Two controls under a chair's seat need something to take hold of: one is lifted with the fingers to change the height, the other is pushed in and pulled out to lock the recline. Both end in a straight 10 mm steel rod with a 4 mm cross hole 12 mm from its end. The same piece must fit both. People find it by touch, so it should be broad and flat, with the flat square to the cross hole, and without sharp edges. Lifting takes up to 40 N, perhaps at the very tip. Somebody may also lean on it with 100 N near the rod's end. It mustn't turn or pull off. Count on 40,000 a year, used indoors.

At 40,000 a year a moulded PP paddle suits both rods. The paddle is 75 × 42 mm and 4 mm thick, with its edges rounded to 1.5 mm for the fingers.

A 16 mm boss runs along its middle and takes 40 mm of the rod, so a 100 N push near the rod's end lands on steel. The bore is 9.9 mm, a light press on the rod. A 4 mm hole through boss and paddle, 12 mm from the rod's end, takes a spring pin, which stops the handle from turning or pulling off. Fingers feeling along the rod meet the boss's outer rim, where the rod enters. Left square it would be a sharp edge, so it is rounded to 1 mm; the 3 mm wall leaves room for that.

Beyond the boss the paddle stands alone for 36 mm. With 40 N at its tip it sees 40 × 36 / 112 = 13 MPa, which PP carries. The mould parts through the paddle's middle plane, and one side core forms the bore.

The part in OpenSCAD (millimetres):

```openscad
// Handle. A paddle along +x; the rod's end stops at the origin.

$fn = 96;

LEVER_D = 10;
HANDLE_L = 75;
HANDLE_W = 42;
HANDLE_SOCKET = 40;
HANDLE_PIN = 12;
HANDLE_PIN_D = 4;
HANDLE_BOSS = 16;

r = LEVER_D / 2;
boss_r = HANDLE_BOSS / 2;
boss_end = 3;
boss_fillet = 5;
rim_fillet = 1; // where the rod enters; fingers meet it

paddle_t = 4;
paddle_corner = HANDLE_W / 2 - 3;
paddle_fillet = 1.5;

arc_steps = 12; // per quarter turn of a fillet
eps = 0.01;

function arc(x, y, radius, from) = [
    for (i = [0 : arc_steps])
        let (a = from + 90 * i / arc_steps)
            [x + radius * cos(a), y + radius * sin(a)]
];

// A round bar from z0 to z1 with its end edges filleted by f0 and f1.
module rounded_bar(radius, z0, z1, f0, f1) {
    rotate_extrude()
        polygon(concat(
            [[0, z0]],
            arc(radius - f0, z0 + f0, f0, -90),
            arc(radius - f1, z1 - f1, f1, 0),
            [[0, z1]]
        ));
}

module paddle() {
    translate([HANDLE_L / 2 - HANDLE_SOCKET + 4, 0, 0])
        hull()
            for (x = [-1, 1], y = [-1, 1])
                translate([
                    x * (HANDLE_L / 2 - paddle_corner),
                    y * (HANDLE_W / 2 - paddle_corner),
                    0
                ])
                    rounded_bar(paddle_corner, -paddle_t / 2, paddle_t / 2,
                                paddle_fillet, paddle_fillet);
}

module boss() {
    rotate([0, 90, 0])
        rounded_bar(boss_r, -HANDLE_SOCKET, boss_end, rim_fillet, boss_fillet);
}

module socket() {
    translate([-HANDLE_SOCKET - eps, 0, 0])
        rotate([0, 90, 0])
            cylinder(r = r - 0.05, h = HANDLE_SOCKET + eps);
}

module pin() {
    translate([-HANDLE_PIN, 0, 0])
        cylinder(d = HANDLE_PIN_D, h = 2 * HANDLE_BOSS, center = true);
}

difference() {
    union() {
        paddle();
        boss();
    }
    socket();
    pin();
}
```
